The fuel-cell plant lives in a dry aluminium tube, 610 outside with a 20 mm wall, that works 300 m down. I need the end piece that makes a sealed, removable lid possible at either end. It becomes a permanent part of the tube.

From the lid's joint face, going inward:
- Lid: spigot 570.7 across and 30 long, with two O-rings of 5.33 mm cord centred at 11.5 and 22.5. Eight M8 screws on a 592 circle enter by 14.
- A 20 mm frame plate surrounds the piece within its first 22 mm; its window is 611.5.
- The plant slides out past it and is 569.4 across.

Sea pressure is 3.0 MPa; it presses the lid on with 773 kN. The seat must be round and smooth after all joining work. The yearly number is 4.

The tube as bought isn't round or smooth enough for O-rings, and welding would distort a finished seat. So this ring is milled from thick 6061 tube with stock left on, butt-welded, and only then given its face, seat and threads.

The finished bore is 571, which also lets the plant pass. With 610 outside the wall is 19.5, and hoop stress is 3.0 x 305 / 19.5 = 47 MPa. The lid's 773 kN bears on a face of about 32,500 mm², or 24 MPa.

Length keeps the weld away from the seal. The spigot ends 30 mm in and the weld's bevel starts at 80, so 50 mm of plain ring lies between. The bevel opens the groove to 60° and leaves a 2 mm root face, so the joint can be welded right through from outside.

At the mouth a 20° cone, 5 mm long, squeezes the O-rings in. The M8 threads are 16 deep, with 4.7 mm of metal between them and the cone.

CAD program (build123d, mm):

```python
"""Vessel ring. It is butt-welded to the tube and lies in the frame's window; the lid's face, lead-in, seat and threads are cut after welding."""

import math
from build123d import *

VESSEL_D = 610
VESSEL_SEAT = 571
RING_L = 110
WELD_ROOT = 2
WELD_GROOVE = 60
LID_BOLTS = 592
LEAD_IN, LID_LEAD_IN = 20, 5  # the angle of the cones that squeeze the O-rings, and their length in the power vessel
PITCH = {3: 0.5, 4: 0.7, 5: 0.8, 6: 1, 8: 1.25, 10: 1.5, 12: 1.75, 16: 2, 30: 3.5}
UP = (0, 0, 1)
DOWN = (0, 0, -1)
PORT = (1, 0, 0)
TOP = (Align.CENTER, Align.CENTER, Align.MAX)


def place(origin, z=UP, x=None):
    return Location(Plane(origin, x_dir=x, z_dir=z))


def circle(d, count, z=0, start=0, way=UP):
    """Places evenly spaced on a circle about z."""
    return [Rot(0, 0, start + 360 * k / count) * place((d / 2, 0, z), way, PORT) for k in range(count)]


def sunk_by(places, depth):
    return [at * Pos(0, 0, -depth) for at in places]


def drilled(places, d, depth, above=0):
    """A hole from each place down its z."""
    with Locations(*sunk_by(places, -above)):
        Cylinder(d / 2, depth + above, align=TOP, mode=Mode.SUBTRACT)


def tapped(places, m, reach, above=0):
    """A blind thread for a screw that goes in by reach."""
    thread = math.ceil(reach + 1.5 * PITCH[m])
    drilled(places, m, thread, above)
    drilled(places, m - PITCH[m], math.ceil(thread + 1.6 * PITCH[m]))


def steps(start, *diameters):
    """The corners (diameter, z) of a stepped round, from its diameters and where each ends."""
    corners = []
    for d, end in diameters:
        corners += [(d, start), (d, end)]
        start = end
    return corners


def turned(outside, inside=(), edge=0.5):
    """A body of revolution about z; its square outer edges and bore mouths get a lead-in chamfer."""
    inside = inside or [(0, outside[0][1]), (0, outside[-1][1])]
    corners = [Vector(d / 2, z) for d, z in (*outside, *reversed(inside))]
    outline = []
    for before, corner, after in zip([corners[-1], *corners], corners, [*corners[1:], corners[0]]):
        a, b = before - corner, after - corner
        square = corner.X > 0 and b.cross(a).Z > 0.99 * a.length * b.length
        if edge and square and min(a.length, b.length) > 2.2 * edge:
            outline += [corner + a.normalized() * edge, corner + b.normalized() * edge]
        else:
            outline.append(corner)
    with BuildSketch(Plane.XZ) as section:
        Polygon(*outline, align=None)
    return revolve(section.sketch, Axis.Z)


LID_SCREWS = circle(LID_BOLTS, 8, way=DOWN)
ROOT_D = VESSEL_SEAT + 2 * WELD_ROOT
WELD_BEVEL = round((VESSEL_D - ROOT_D) / 2 * math.tan(math.radians(WELD_GROOVE)), 1)
VESSEL_MOUTH = round(VESSEL_SEAT + 2 * LID_LEAD_IN * math.tan(math.radians(LEAD_IN)), 1)

with BuildPart() as part:
    turned([*steps(0, (VESSEL_D, RING_L - WELD_BEVEL)), (ROOT_D, RING_L)], [(VESSEL_MOUTH, 0), *steps(LID_LEAD_IN, (VESSEL_SEAT, RING_L))], 0)
    tapped(LID_SCREWS, 8, 14)

result = part.part
```
